Under the warm chamber of an incubator, a deck must hold a 25 mm insulation board 100 mm above the floor and leave a wiring space below. The chamber weighs 590 N loaded and presses through the board on two 400 x 25 mm strips, centred 284 mm either side of the middle, though bolts at its front and rear share the load. With x from the cabinet's middle, y from its front and z from the floor, the deck stands on a base sheet at z 24 with screws at x ±334, y 80 and 520, between a lock that ends at y 37 and a bulkhead at y 560, and between side flanges that reach in to x ±347; on its right face at x 345 sits a service panel, screwed at y 129 and 506, z 62, whose flanged box enters at y 137 to 498, z 33 to 90. Yearly need: 2,000.

A bridge does both jobs: a top of 690 x 520 mm on two walls 76 mm high, folded from one 1 mm sheet. It stays hidden, so galvanised steel needs no paint.

The 18 mm feet turn inwards. Turned outwards, they would land on the side panels' flanges, which begin 2 mm away. Their 3.3 mm holes take tapping screws from below.

The right wall has a window of 363 x 59 mm, 1 mm clear of the service panel's box all round. That leaves 9 mm of wall above it and 8 mm below, and the panel's screws bite beside its ends.

The top is the weak place. If the walls alone carried the chamber, 295 N on each side at a lever of 60 mm would give 295 x 60 / (520 x 1² / 6) = 200 MPa, about where such steel yields. It relies on the chamber's bolts and on the board glued to it, so the sag under load is to be tested.

CAD program (FreeCAD, mm):

```python
"""Deck."""

import FreeCAD as App
import Part
from FreeCAD import Vector

BASE_Z, SILL_Z = 22, 100
SHEET = 1
STRAP = 2
BASE_TOP = BASE_Z + STRAP
FOAM_Y = 40
BULKHEAD_Y, DECK_X = 560, 345
RECESS_Y = (120, 515)
PILOT = 3.3
PANEL_X = DECK_X + SHEET
WINDOW_Y, WINDOW_LOW, WINDOW_HIGH = (RECESS_Y[0] + 16, RECESS_Y[1] - 16), 32, 91  # in the deck
DOWN = Vector(0, 0, -1)
RIGHT = Vector(1, 0, 0)


def paired(spots):
    return [(s * x, y) for s in (-1, 1) for x, y in spots]


FRAME_SCREWS = [Vector(x, y, BASE_Z) for x, y in paired([(DECK_X - 11, 80), (DECK_X - 11, 520), (300, BULKHEAD_Y + 12)])]
PANEL_SCREWS = [Vector(PANEL_X, y, 62) for y in (RECESS_Y[0] + 9, RECESS_Y[1] - 9)]


def block(x0, x1, y0, y1, z0, z1):
    return Part.makeBox(x1 - x0, y1 - y0, z1 - z0, Vector(x0, y0, z0))


def rounded_block(inset, r):
    """The deck's envelope, inset in x and z, with its edges along y rounded."""
    b = block(-DECK_X + inset, DECK_X - inset, FOAM_Y, BULKHEAD_Y, BASE_TOP + inset, SILL_Z - inset)
    middle = (FOAM_Y + BULKHEAD_Y) / 2
    return b.makeFillet(r, [e for e in b.Edges if abs(e.CenterOfMass.y - middle) < 1])


def drill(places, out, d, depth=6):
    """Holes that start at places and go in against the direction out."""
    return [Part.makeCylinder(d / 2, depth, place, -out) for place in places]


x, toe = DECK_X, DECK_X - 18
deck = rounded_block(0, 2 * SHEET).cut(rounded_block(SHEET, SHEET))
deck = deck.cut(block(-toe, toe, FOAM_Y - 1, BULKHEAD_Y + 1, BASE_TOP - 1, BASE_TOP + 2 * SHEET))
deck = deck.cut(block(x - 2, x + 1, *WINDOW_Y, WINDOW_LOW, WINDOW_HIGH))
for hole in drill(FRAME_SCREWS, DOWN, PILOT) + drill(PANEL_SCREWS, RIGHT, PILOT):
    deck = deck.cut(hole)

result = deck
Part.show(result)
```
